Inside a fibre-optic plug, this part clamps the end of the cord's PVC jacket so that it cannot creep off the plug; separate yarn takes the pull on the cord. The jacket, 3.0 mm outside and 2.1 mm inside, is pushed over a metal tail that starts at a shoulder (the datum), measures 2.2 mm across up to 3.3 mm behind it, rises there to a 2.5 mm barb and tapers to 1.9 mm at 4.3 mm. The part waits on the cord, has to pass over the jacket where the barb swells it, and once fixed must fit under a soft boot bored 4.0 mm; 800,000 are needed a year.

The jacket must be trapped in front of the barb, by something that first slides over it. On the barb the jacket swells to 3.29 mm, so I start from 4.0 by 0.3 mm tube, whose 3.4 mm bore just passes, and crimp it in place.

The shape here is the crimped one: 3.6 mm outside and 2.92 mm inside, the same metal area as the tube. On the 2.2 mm tail the jacket's wall is 0.44 mm thick, and the ring squeezes it to (2.92 − 2.2) / 2 = 0.36 mm. The bore is now well under 3.29 mm, so the clamped jacket cannot ride back over the barb.

A length of 2.6 mm fits the plain tail, which is 3.3 mm long. The outside leaves 0.2 mm a side under the boot.

Brass C260 takes the cold crimp without cracking. The ring is cut from tube, tumbled and nickel-plated.

CAD program (CadQuery, mm):

```python
"""Jacket ring, as crimped. z = 0 is its front end, 0.4 mm behind the tail's shoulder; +z runs toward the barb."""

import cadquery as cq

RING_D, RING_BORE, RING_L = 3.6, 2.92, 2.6
outside = RING_D
bore = RING_BORE
length = RING_L

result = (
    cq.Workplane("XY")
    .circle(outside / 2)
    .circle(bore / 2)
    .extrude(length)
)
```
